A 2.2 kW induction motor beside a vehicle's wheel turns at 3,320 rpm and gives 6.3 N m, or 12.6 at peak. Its shaft is wanted, 400 a year. Measured along the axis from the tyre's mid-plane, the rotor's 25 mm bore runs from 80 to 170; recesses 56 mm wide and 9 long lie at both ends. Two 20 × 42 × 12 mm ball bearings start at 58 and 206.

Toward the wheel, a sleeve with a 16-tooth internal spline of module 0.8 reaches to 26 and couples to another shaft that ends at 3.5. At the far end an encoder with an 8 mm bore sits between 223 and 233. The motor must pull out of the sleeve axially when it is removed.

The shaft's weakest place in torsion is beside the spline. Teeth of module 0.8 leave a root of 10.8 mm, and the hob needs room to run out, so I turn a neck of 10.6 mm, 11 mm long. At 12.6 N m it sees 16 × 12,600 / (π × 10.6³) = 54 MPa, easy for 42CrMo4. The spline is induction-hardened against wear and starts at 4.5 mm, 1 mm clear of the other shaft.

From there the diameters rise to a 30 mm shoulder at 80 mm, inside the rotor's recess, and fall again behind it. So the rotor goes on from the encoder's end and stops at the shoulder. Its seat is 25.04 mm, for a shrink fit.

Both bearing seats are ground to 20.01 mm. Shoulders of 26 and 24 mm locate the bearings from inside. The last step, 8 mm, carries only the encoder.

The model, in CadQuery:

```python
"""Motor shaft."""

import math
import cadquery as cq

PRESSURE_ANGLE = 20
PRESS = 0.04
BEARING_FIT = 0.01  # k5, under a ring that turns


def polar(radius, angle):
    return radius * math.cos(math.radians(angle)), radius * math.sin(math.radians(angle))


BALL_6004_BORE = 20
BALL_6004_WIDTH = 12
SPLINE_MODULE = 0.8
SPLINE_TEETH = 16
SPLINE_BACKLASH = 0.06
SPLINE_TIP = SPLINE_MODULE * (SPLINE_TEETH + 2)
MOTOR_SPLINE_START = 4.5
MOTOR_SPLINE_END = 16
SPLINE_NECK = 10.6
SPLINE_RUN_OUT = 11
MOTOR_BOSS = 223
STATOR_FROM = 80
STATOR_TO = 170
ROTOR_BORE = 25
FRONT_BEARING_X = 58
REAR_BEARING_X = 206
ENCODER_H = 10
ENCODER_SHAFT_D = 8
FRONT_FACE = FRONT_BEARING_X + BALL_6004_WIDTH
MOTOR_SEAT = BALL_6004_BORE + BEARING_FIT
# (diameter, end) of each step
MOTOR_SHAFT = [
    (SPLINE_TIP, MOTOR_SPLINE_END), (SPLINE_NECK, MOTOR_SPLINE_END + SPLINE_RUN_OUT), (17, FRONT_BEARING_X), (MOTOR_SEAT, FRONT_FACE), (26, STATOR_FROM - 6), (30, STATOR_FROM),
    (ROTOR_BORE + PRESS, STATOR_TO), (24, REAR_BEARING_X), (MOTOR_SEAT, REAR_BEARING_X + BALL_6004_WIDTH), (ENCODER_SHAFT_D, MOTOR_BOSS + ENCODER_H)]


def corners(start, steps, edge):
    """The half section of a stepped round body as (radius, z), with its outer edges chamfered."""
    loop = [(0, start)]
    for d, end in steps:
        loop += [(d / 2, loop[-1][1]), (d / 2, end)]
    loop.append((0, loop[-1][1]))
    points = []
    for a, b, c in zip(loop[-1:] + loop, loop, loop[1:] + loop[:1]):
        before, after = math.dist(a, b), math.dist(b, c)
        size = min(edge, 0.45 * before, 0.45 * after)
        if b[0] and size >= 0.2 and (b[0] - a[0]) * (c[1] - b[1]) > (b[1] - a[1]) * (c[0] - b[0]):
            points += [tuple(q + (p - q) * size / length for p, q in zip(other, b)) for other, length in ((a, before), (c, after))]
        else:
            points.append(b)
    return points


def flank(inner, outer, count=5):
    """(radius, half the tooth's angle) along an involute flank."""
    alpha = math.radians(PRESSURE_ANGLE)
    pitch_r = SPLINE_MODULE * SPLINE_TEETH / 2
    base = pitch_r * math.cos(alpha)
    half = (SPLINE_MODULE * math.pi / 2 - SPLINE_BACKLASH) / (2 * pitch_r) + math.tan(alpha) - alpha
    first, last = (math.sqrt(max(r * r / base ** 2 - 1, 0)) for r in (inner, outer))
    rolls = [first + (last - first) * k / (count - 1) for k in range(count)]
    return [(base * math.hypot(1, roll), math.degrees(half - roll + math.atan(roll))) for roll in rolls]


def tooth_gaps(start, end):
    """All that lies outside the spline's teeth, from start to end. A tooth stands on +x."""
    root, beyond, step = SPLINE_TIP / 2 - 2.25 * SPLINE_MODULE, SPLINE_TIP / 2 + 0.05 * SPLINE_MODULE, 360 / SPLINE_TEETH
    line = flank(root, beyond)
    foot = line[0][1]
    gaps = cq.Workplane("XY", origin=(0, 0, start)).circle(beyond + SPLINE_MODULE)
    for k in range(SPLINE_TEETH):
        turn = step * k
        rise = [polar(r, turn - a) for r, a in line]
        fall = [polar(r, turn + a) for r, a in line[::-1]]
        valley = [polar(root, turn + foot), polar(root, turn + step - foot), polar(line[0][0], turn + step - foot)]
        gaps = gaps.spline(rise).polyline([rise[-1], fall[0]]).spline(fall).polyline([fall[-1], *valley])
    return gaps.close().extrude(end - start)


shaft = (
    cq.Workplane("XZ")
    .polyline(corners(MOTOR_SPLINE_START, MOTOR_SHAFT, edge=0.4))
    .close()
    .revolve(360, (0, 0, 0), (0, 1, 0))
)

result = shaft.cut(tooth_gaps(MOTOR_SPLINE_START, MOTOR_SPLINE_END))
```
